- Carries the servo motor of a robot's shoulder inside its lift tube, and sets the tension of the drive belt.
- Datum: the tube's axis, at the lower ends of four posts (z = 0, up); x points to the motor.
- Posts: 12 mm across, at radius 84, at 45, 135, 225 and 315 degrees. An M5 screw goes up through each.
- Motor: hangs below at x = 60.5, to be moved ±2 mm along x. Flange 60 mm square, pilot 50 mm and 3 high, M5 screws on a 70 mm circle at 45 degrees, shaft 30 long.
- Its pulley occupies z = -3.5 to 22; the hub is 28 mm across.
- A bundle of cables, 25 x 13 mm, comes down the tube's axis and twists by ±165 degrees.
- Tube bore: 194 mm.
- Motor mass 1.6 kg; belt pull up to 135 N.
- 40 plates a year.

Motor and harness share one round space, so the plate is a disc with two large openings. Its radius of 94 mm leaves 1 mm to the tube when the plate is shifted by 2.

The motor is fixed to the plate and the whole plate slides. Four slots, 5.5 mm wide with 4 mm of travel, run along x. The motor's pilot can then fit closely in its 50 mm bore, which also lets the pulley's hub reach down into the plate.

The harness passes through a slot of 88 x 64 mm, shifted 18 mm away from the motor. It still takes in the axis, where the bundle comes down, and gives the cables room to move as they twist. The bridge between slot and pilot bore is 9.5 mm wide.

Aluminium 6061-T6, 8 mm thick, gives the M5 motor screws eight millimetres of thread. It is milled on a vacuum plate from both sides; the pilot's lead-in is on the motor's side.

The part in FreeCAD (millimetres):

```python
"""Shoulder motor plate."""

import math
import FreeCAD as App
import Part
from FreeCAD import Vector


def ring(radius, count, start=0, centre=(0, 0)):
    """Points evenly spaced on a circle."""
    return polar(radius, [start + 360 * k / count for k in range(count)], centre)


def polar(radius, angles, centre=(0, 0)):
    return [(centre[0] + radius * math.cos(math.radians(a)), centre[1] + radius * math.sin(math.radians(a))) for a in angles]


CLEARANCE = {2: 2.4, 3: 3.4, 4: 4.5, 5: 5.5, 6: 6.6, 8: 9, 10: 11}
LEAD_IN = 0.5
TENSION_TRAVEL = 4
SHOULDER_MOTOR = (60, 50, 70, 5, 14, 30, 122)
SHOULDER_CENTRES = 60.5
MOTOR_PLATE_T = 8
MOTOR_PLATE_R = 94
MOTOR_POSTS = polar(84, (45, 135, 225, 315))


def drilled(points, d, depth):
    return [Part.makeCylinder(d / 2, depth, Vector(x, y, 0)) for x, y in points]


def bored(points, d, depth):
    """A seat with its lead-in."""
    seats = []
    for x, y in points:
        lead_in = Part.makeCone(d / 2 + LEAD_IN, d / 2, LEAD_IN, Vector(x, y, 0))
        bore = Part.makeCylinder(d / 2, depth - LEAD_IN, Vector(x, y, LEAD_IN))
        seats.append(lead_in.fuse(bore))
    return seats


def slots(points, width, travel, height):
    r, h = width / 2, travel / 2
    outline = Part.Wire([
        Part.LineSegment(Vector(-h, -r, 0), Vector(h, -r, 0)).toShape(),
        Part.Arc(Vector(h, -r, 0), Vector(h + r, 0, 0), Vector(h, r, 0)).toShape(),
        Part.LineSegment(Vector(h, r, 0), Vector(-h, r, 0)).toShape(),
        Part.Arc(Vector(-h, r, 0), Vector(-h - r, 0, 0), Vector(-h, -r, 0)).toShape(),
    ])
    slot = Part.Face(outline).extrude(Vector(0, 0, height))
    return [slot.translated(Vector(x, y, 0)) for x, y in points]


def motor_bolts(motor, at):
    return ring(motor[2] / 2, 4, 45, at)


def make_shoulder_motor_plate():
    """Slides on its slots to tension the belt; the harness passes through its middle.

    Here z = 0 is the plate's underside, 8 mm below the posts' lower ends, from which the brief measures"""
    at = (SHOULDER_CENTRES, 0)
    plate = Part.makeCylinder(MOTOR_PLATE_R, MOTOR_PLATE_T)
    cuts = slots([(-18, 0)], 64, 24, MOTOR_PLATE_T)
    cuts += bored([at], SHOULDER_MOTOR[1], MOTOR_PLATE_T)  # pilot of a 60 mm servo flange
    cuts += drilled(motor_bolts(SHOULDER_MOTOR, at), SHOULDER_MOTOR[3], MOTOR_PLATE_T)
    cuts += slots(MOTOR_POSTS, CLEARANCE[5], TENSION_TRAVEL, MOTOR_PLATE_T)
    return plate.cut(cuts).removeSplitter()


result = make_shoulder_motor_plate()
Part.show(result)
```
